This link holds a robot arm's roll drive and carries its wrist. Yearly need: 400.

Datum: z runs along the roll axis from the elbow axis; y is square to it, along the wrist's tilt axis.

The roll drive (body Ø54, flange Ø66, eight M3 on Ø60) enters from the elbow's side; its Ø58 board follows through the cap's opening. Its flange bears at z = 65 and its board ends at z = 141. The elbow housing ends at z = 60; leave 1 mm. A lip seal, Ø66.4 to Ø69 and 2 mm deep, sits in the mouth.

A cap closes the barrel's front. Its rim is at z = 100 for y above -4, then rises through z = 124 at y = -14 to z = 163 at y = -60. Three M2.5 screws on Ø63 hold it, through legs that centre in drilled cones: one at x = 0, y = -31.5, z = 133, and two at x = ±18, y = 26, z = 97.5.

The tilt drive's output bolts on at z = 310, y = -50, facing -y: pilot Ø46, six M4 on Ø36, 3 mm dowel. The wrist sweeps 125 mm round that axis wherever y is above -41. Below that, the drive's body turns inside the hub from y = -47, and its screw heads, out to Ø65.5, from y = -44. The wrist's lip seal runs on the hub's end at y = -41, at about Ø70, which must be smooth (Ra 0.8).

Leads run inside and must stay reachable. The roll drive peaks at 28 Nm, the elbow's at 54 Nm.

The wrist's sweep rules out a link on the roll axis. So a Ø73 barrel holds the roll drive, and a flat beam beside it, from y = -43 to -66, runs on to the tilt hub. An oval neck, 58 × 48 mm, joins them.

It is sand cast in A356 on a core. Barrel and beam have 3.5 mm walls, the neck 4 mm. The barrel's Ø66 inside leaves 6 mm round the drive's body, though only 0.8 mm at the cap's two front lugs. A sand casting can be out by 1 mm there, and would then stop the drive, so the ends of these lugs must be milled to Ø55.6 about the roll axis, from the cap's side, when their cones are drilled. The board stands above the rim, inside the cap.

The beam must be open for the leads, yet stiff in twist. A deck at least 3.5 mm thick, sunk 2 mm under the rim, closes it into a box. The leads lie on the deck, held by clips on two tapped bosses, under a cover with six M2.5 screws. Two Ø22 windows and a Ø60 well over the tilt hub support the core; the well also gives access to the output screws, and the rear window lets the leads through to the roll drive.

The tilt hub is cut first, as a 6 mm plate with its pilot, and the roll seat is held to it. A ring 10 mm deep behind the roll drive's flange takes its M3 threads.

The model, in FreeCAD:

```python
"""Forearm."""

import FreeCAD as App
import Part
from FreeCAD import Vector
import math

FOREARM = 310
SEAM = 1  # gap between two links, and under each cover
BARREL_R = 36.5
NECK_BLEND = 6
NECK_WALL = 4
SMALL_WALL = 3.5
WINDOW_D = 22
BEAM_START, BEAM_FACE, BEAM_RIM, BEAM_EDGE, BEAM_CROWN = 123, -43, -66, 13, 1.5
NECK_Z, NECK_HALF = 111, (29, 24)
BEAM_SCREWS = 49, 138
DECK_SUNK, DECK_CROWN, DECK_FILLET, BEAM_WINDOWS, BEAM_WELL, BEAM_CLIPS, BEAM_CLIP_Z = 2, 0.7, 2, (4, 124), 60, (40, 95), -1.5
BOSS_D = 9
SCREW_INSET = 7.5
CLIP_X = 7
RING, BOLT_DEPTH, PRINT = 10, 7.8, 16  # the ring behind a drive's flange, and its threads; how far a core stands out of its casting
HUB_PLATE, HUB_HOLE, PILOT, HUB_CAST = 6, 26, 2, 8
RECESS_PLAY, SEAL_SEAT, SEAL_DEPTH = 0.2, 1.5, 2  # round a drive's flange: its recess, and the step that the seam's lip seal is bonded in
RIM_RADIUS = 7
POST_HOLE = 3.2
LUG_W = 7.4
LUG_T = 10
LUG_SPOT = 5.7
LUG_POINT = 118
LUG_SUNK = 1.5
LUG_FLOOR = 10.5
LUG_THREAD = 6.5
LEAD = 0.4
CASE_FLANGE = 4
BAYS_AT = (55, 125)
PITCH = {2.5: 0.45, 3: 0.5, 4: 0.7, 5: 0.8, 6: 1}
CLEAR = {2.5: 2.9, 3: 3.4, 4: 4.5, 5: 5.5}
HEAD = {2.5: 4.5, 3: 5.5, 4: 7, 5: 8.5}
DOWEL_D = 3
DOWEL_SLOT = 0.6


class Size:
    """One of the three sizes of drive, named after its strain wave gear."""

    def __init__(self, ring, bearing, count, bolts):
        self.ring = ring  # outside diameter of the circular spline
        self.bearing = bearing  # height of the output bearing
        self.count = count  # screws in the output face
        self.bolts = bolts  # screws into the housing
        self.case_d = ring + 4
        self.bolt_circle = ring + 10
        self.flange_d = ring + 16
        self.seal_r = self.flange_d / 2 + SEAL_SEAT
        self.pilot_d = ring - 4
        self.out_circle = ring - 14
        self.bolts_at = 180 / bolts
        self.out_at = 90 - 180 / count
        self.shoulder = bearing + CASE_FLANGE


SMALL = Size(ring=50, bearing=14, count=6, bolts=8)


class Cap:
    """A white cap, in the frame of the drive under it. Its rim, as (y, z), falls from the neck's side to a skirt."""

    def __init__(self, r, top, rim, circle, lugs):
        self.r = r
        self.top = top
        self.rim = rim
        self.circle = circle  # of its three screws
        self.lugs = lugs  # (angle, z) of their seats in the casting


def small_lugs(neck, skirt):  # the screws pass outside the board
    return [(270, neck)] + [(angle, skirt) for angle in BAYS_AT]


ROLL_CAP = Cap(BARREL_R, 106, ((-60, 116), (-14, 77), (-4, 53), (60, 53)), 63, small_lugs(86, 50.5))


def frame(origin, x, z):
    return App.Placement(Vector(*origin), App.Rotation(x, z.cross(x), z))


def move(x, y, z=0, turn=0):
    return App.Placement(Vector(x, y, z), App.Rotation(Vector(0, 0, 1), turn))


def placed(shape, at):
    return shape.transformed(at.toMatrix())


X, Y, Z = Vector(1, 0, 0), Vector(0, 1, 0), Vector(0, 0, 1)
ROLL_OUT = 47
TILT_OUT = -50


class Joint6:
    """An axis. The drive's case sits in one link, with the board's flat (-y) toward the neck; its output is bolted to the other."""

    def __init__(self, size, mouth, at=None, out=None, cap=None):
        self.size = size
        self.at = at  # the drive in the housing's frame
        self.out = out  # its output in the other link's frame; the cables leave along +y
        self.mouth = mouth  # z of the housing's end face
        self.cap = cap


J4 = Joint6(SMALL, 14, at=move(0, 0, ROLL_OUT), cap=ROLL_CAP)
J5 = Joint6(SMALL, 10, out=frame((0, TILT_OUT, FOREARM), X, Y))
BEAM_ENDS = BARREL_R, BARREL_R, FOREARM - BEAM_START
BEAM_COVER = frame((0, BEAM_RIM, BEAM_START), Z, Vector(0, -1, 0))


def tan(degrees):
    return math.tan(math.radians(degrees))


def polar(r, degrees):
    return r * math.cos(math.radians(degrees)), r * math.sin(math.radians(degrees))


def circle_of(d, count, start=0.0):
    return [polar(d / 2, start + 360 * k / count) for k in range(count)]


def rounded_face(corners):
    """A face from (point, radius) corners; radius 0 leaves a corner sharp."""
    bends = []
    for k, (p, r) in enumerate(corners):
        if not r:
            bends.append((p, None, p))
            continue
        a = (corners[k - 1][0] - p).normalize()
        b = (corners[(k + 1) % len(corners)][0] - p).normalize()
        half = a.getAngle(b) / 2
        middle = p + (a + b).normalize() * (r / math.sin(half) - r)
        bends.append((p + a * (r / math.tan(half)), middle, p + b * (r / math.tan(half))))
    edges = []
    for k, (start, middle, end) in enumerate(bends):
        edges.append(Part.LineSegment(bends[k - 1][2], start).toShape())
        if middle is not None:
            edges.append(Part.Arc(start, middle, end).toShape())
    return Part.Face(Part.Wire(edges))


def half_section(points):
    """A face to revolve about Z, from (r, z) corners; a third number rounds that corner."""
    return rounded_face([(Vector(p[0], 0, p[1]), p[2] if len(p) > 2 else 0) for p in points])


def turned(*points):
    return half_section(points).revolve(Vector(0, 0, 0), Z, 360)


def cylinder(r, z0, z1):
    return Part.makeCylinder(r, z1 - z0, Vector(0, 0, z0))


def drilled_depth(size, depth):
    return depth + 2 * PITCH[size]


def tapped(size, depth, way=-1):
    """A blind thread from z = 0, with the drilled hole under it."""
    core, floor = (size - PITCH[size]) / 2, drilled_depth(size, depth)
    return turned((0, 0), (size / 2, 0), (size / 2, way * depth), (core, way * depth), (core, way * floor), (0, way * floor))


def drill(points, d, z0, z1, at):
    return [placed(cylinder(d / 2, z0, z1), at * move(x, y)) for x, y in points]


def tap(points, size, z, depth, way, at):
    return [placed(tapped(size, depth, way), at * move(x, y, z)) for x, y in points]


def blended(a, b, radius):
    """Two bodies joined with a fillet all round."""
    body = a.fuse(b).removeSplitter()
    skins = a.Shells[0], b.Shells[0]
    joint = [e for e in body.Edges if all(s.distToShape(v)[0] < 0.01 for s in skins for v in e.Vertexes)]
    return body.makeFillet(radius, joint)


def oval_bar(at, half, length):
    oval = Part.Ellipse(Vector(0, 0, 0), *half).toShape()
    return placed(Part.Face(Part.Wire([oval])).extrude(Z * length), at)


def link_outline(ends, inset=0.0):
    """Two round ends and the tangents between them, along x."""
    r0, r1, length = ends[0] - inset, ends[1] - inset, ends[2]
    angle = math.degrees(math.acos((r0 - r1) / length))
    (x0, y0), (x1, y1) = polar(r0, angle), polar(r1, angle)
    a, b = Vector(x0, y0, 0), Vector(x0, -y0, 0)
    c, d = Vector(length + x1, -y1, 0), Vector(length + x1, y1, 0)
    return Part.Face(Part.Wire([
        Part.Arc(a, Vector(-r0, 0, 0), b).toShape(),
        Part.LineSegment(b, c).toShape(),
        Part.Arc(c, Vector(length + r1, 0, 0), d).toShape(),
        Part.LineSegment(d, a).toShape(),
    ]))


def cover_screws(ends, stations):
    """Pairs along the edges, and one at each end. A pair in the first round end takes the place of that end's."""
    r0, r1, length = ends[0] - SCREW_INSET, ends[1] - SCREW_INSET, ends[2]
    sides = [(x, side * (math.sqrt(r0 ** 2 - x ** 2) if x < 0 else r0 + (r1 - r0) * x / length)) for x in stations for side in (1, -1)]
    return ([(-r0, 0)] if stations[0] > 0 else []) + sides + [(length + r1, 0)]


def under_rim(cap, grow):
    """All that lies under a cap's rim, seen along x."""
    corners = [(cap.rim[0][0], 20, 0), (cap.rim[-1][0], 20, 0)]
    corners += [(y, z, RIM_RADIUS if (y, z) in cap.rim[1:-1] else 0) for y, z in cap.rim[::-1]]
    profile = rounded_face([(Vector(-60, y, z), r) for y, z, r in corners])
    return profile.makeOffset2D(grow).extrude(X * 120)


def past_rim(j):
    """The part of the core that forms the rim under a cap."""
    return placed(cylinder(j.cap.r + 4, 40, 160).cut(under_rim(j.cap, -SEAM / 2)), j.at)


def seat_ring(j, r, wall):
    """The metal round a drive's flange, which takes its screws, and its fillet to the wall."""
    back, inner = j.size.shoulder + RING, r - wall + 0.2
    return placed(turned((0, -40), (r, -40), (r, back + 3), (inner, back + 3), (inner, back, 2.5), (0, back)), j.at)


def mouth(j, r):
    """The stepped opening that a drive goes into, with the seat of the seam's seal."""
    g, seat = j.size, j.size.seal_r
    recess, bore = g.flange_d / 2 + RECESS_PLAY, g.case_d / 2
    lead_in = [(recess, g.shoulder), (bore + LEAD, g.shoulder), (bore, g.shoulder + LEAD)]
    rim = [(seat, j.mouth), (seat, j.mouth + SEAL_DEPTH), (recess, j.mouth + SEAL_DEPTH)]
    return placed(turned((0, -30), (r, -30), (r, j.mouth), *rim, *lead_in, (bore, g.shoulder + RING + 1), (0, g.shoulder + RING + 1)), j.at)


def hub_pocket(j, r):
    """The pocket that a drive's output seats in, with its pilot and the cables' hole."""
    g, face = j.size, j.mouth - SEAM
    pocket, pilot, hole = g.flange_d / 2 + 0.6, g.pilot_d / 2, HUB_HOLE / 2
    wall = [(pilot, PILOT - LEAD), (pilot + LEAD, PILOT), (pocket, PILOT)]
    return placed(turned((0, -HUB_PLATE - 3), (hole, -HUB_PLATE - 3), (hole, 0), (pilot, 0), *wall, (pocket, face), (r, face), (r, 45), (0, 45)), j.out)


def lugs(j):
    lug = link_outline((LUG_W / 2, LUG_W / 2, 14)).extrude(Z * -LUG_T)
    return [placed(lug, j.at * move(*polar(j.cap.circle / 2, angle), z + LUG_SUNK, angle)) for angle, z in j.cap.lugs]


def seat_rise(d):
    """How far the cone in a lug has risen at that diameter, from the edge of the leg's hole."""
    return (d - POST_HOLE) / 2 / tan(LUG_POINT / 2)


def bolt_points(g):
    return circle_of(g.bolt_circle, g.bolts, g.bolts_at)


def out_points(g):
    return circle_of(g.out_circle, g.count, g.out_at)


def dowel_point(g):
    return polar(g.out_circle / 2, 270)


def machine_housing(part, j):
    part = part.cut(tap(bolt_points(j.size), 3, j.size.shoulder, BOLT_DEPTH, 1, j.at))
    spot = turned((0, seat_rise(0)), (LUG_SPOT / 2, seat_rise(LUG_SPOT)), (LUG_SPOT / 2, LUG_FLOOR), (0, LUG_FLOOR))
    for angle, z in j.cap.lugs:
        point = polar(j.cap.circle / 2, angle)
        part = part.cut(placed(spot, j.at * move(*point, z)))
        part = part.cut(tap([point], 2.5, z, LUG_THREAD, -1, j.at))
    return part


def back_face_d(g):
    return g.out_circle + HEAD[4] + 1


def dowel_slot(point, depth):
    """Radial, so that the dowel only clocks the piece and the pilot alone centres it."""
    slot = link_outline((DOWEL_D / 2, DOWEL_D / 2, DOWEL_SLOT)).extrude(Z * depth)
    return placed(slot, move(point[0], point[1] - DOWEL_SLOT / 2, 0, 90))


def machine_hub(part, j):
    part = part.cut(drill([(0, 0)], back_face_d(j.size), -HUB_PLATE - 2, -HUB_PLATE, j.out))
    part = part.cut(drill(out_points(j.size), CLEAR[4], -HUB_PLATE, 0, j.out))
    return part.cut(placed(dowel_slot(dowel_point(j.size), -HUB_PLATE), j.out))


def clip_points(stations):
    return [(x, CLIP_X) for x in stations]


def screw_bosses(ends, stations, top, depth):
    r = (BOSS_D - 1) / 2
    boss = link_outline((r, r, 8)).extrude(Z * (-depth - top))
    bosses = []
    for x, y in cover_screws(ends, stations):
        angle = math.copysign(90, y) if y else 180 * (x < 0)
        bosses.append(placed(boss, BEAM_COVER * move(x, y, top, angle)))
    return bosses


def along_beam(*corners):
    """One half section, in the forearm cover's frame, run along the beam and round both its ends."""
    section, length = half_section(corners), BEAM_ENDS[2]
    parts = []
    for place, run in (move(0, 0, 0, 90), X * length), (move(length, 0, 0, -90), X * -length):
        half = placed(section, place)
        parts += [half.revolve(place.Base, Z, 180), half.extrude(run)]
    return placed(parts[0].fuse(parts[1:]).removeSplitter(), BEAM_COVER)


def beam(wall):
    r, floor = BARREL_R - wall, BEAM_RIM - BEAM_FACE + wall
    return along_beam((0, floor), (r, floor + BEAM_CROWN, BEAM_EDGE - wall), (r, PRINT / 2 + wall), (0, PRINT / 2 + 3 + wall))


def beam_deck():
    """It closes the beam's section, and is thinnest at the parting. The leads lie on it."""
    top, under, side, foot = -DECK_SUNK, -DECK_SUNK - SMALL_WALL, BARREL_R - SMALL_WALL + 0.2, DECK_CROWN + DECK_FILLET + 0.3
    deck = along_beam((0, under), (side, under - DECK_CROWN, DECK_FILLET), (side, under - foot), (BARREL_R, under - foot),
                      (BARREL_R, top + foot), (side, top + foot), (side, top + DECK_CROWN, DECK_FILLET), (0, top))
    deck = deck.fuse(placed(cylinder(BARREL_R + 1, BEAM_RIM - TILT_OUT + DECK_SUNK + 1, 12), J5.out))
    deck = deck.cut(drill([(x, 0) for x in BEAM_WINDOWS], WINDOW_D, under - 2, 0, BEAM_COVER))
    return deck.cut(drill([(0, 0)], BEAM_WELL, BEAM_RIM - TILT_OUT, -HUB_CAST, J5.out))


def neck(wall):
    return oval_bar(frame((0, BEAM_FACE - 14, NECK_Z), X, Y), (NECK_HALF[0] - wall, NECK_HALF[1] - wall), 14 - BEAM_FACE)


def forearm_skin():
    top = ROLL_CAP.top - 6
    roll = turned((0, J4.mouth - PRINT - 4), (BARREL_R, J4.mouth - PRINT), (BARREL_R, top + 2), (BARREL_R - 8, top + 6), (BARREL_R - 8, top + PRINT), (0, top + PRINT + 3))
    roll = placed(roll, J4.at * move(0, 0, 0, 90))
    hub = turned((0, -8), (BARREL_R - 0.6, -8), (BARREL_R - 0.6, J5.mouth + PRINT), (0, J5.mouth + PRINT + 4))
    hub = placed(hub, J5.out * move(0, 0, 0, 270))
    return blended(roll, neck(0), NECK_BLEND).fuse(blended(beam(0), hub, NECK_BLEND)).removeSplitter()


def forearm_room():
    barrel = placed(cylinder(BARREL_R - SMALL_WALL, 0, ROLL_CAP.top - 1), J4.at * move(0, 0, 0, 90))
    room = barrel.fuse([neck(NECK_WALL), beam(SMALL_WALL)])
    room = room.cut([seat_ring(J4, BARREL_R, SMALL_WALL), beam_deck()] + lugs(J4))
    room = room.cut(screw_bosses(BEAM_ENDS, BEAM_SCREWS, 1, BEAM_FACE - BEAM_RIM))
    room = room.cut(drill(clip_points(BEAM_CLIPS), BOSS_D, BEAM_RIM - BEAM_FACE, BEAM_CLIP_Z, BEAM_COVER))
    room = room.fuse(placed(link_outline(BEAM_ENDS, -1).extrude(Z * (2 * PRINT)), BEAM_COVER))
    return room.fuse([mouth(J4, BARREL_R + 1), past_rim(J4), hub_pocket(J5, BARREL_R + 4)]).removeSplitter()


forearm = forearm_skin().cut(forearm_room())
forearm = machine_housing(forearm, J4)
forearm = machine_hub(forearm, J5)
forearm = forearm.cut(tap(cover_screws(BEAM_ENDS, BEAM_SCREWS), 2.5, 0, 6.5, -1, BEAM_COVER))
forearm = forearm.cut(tap(clip_points(BEAM_CLIPS), 3, BEAM_CLIP_Z, 7, -1, BEAM_COVER))

result = forearm
Part.show(result)
```
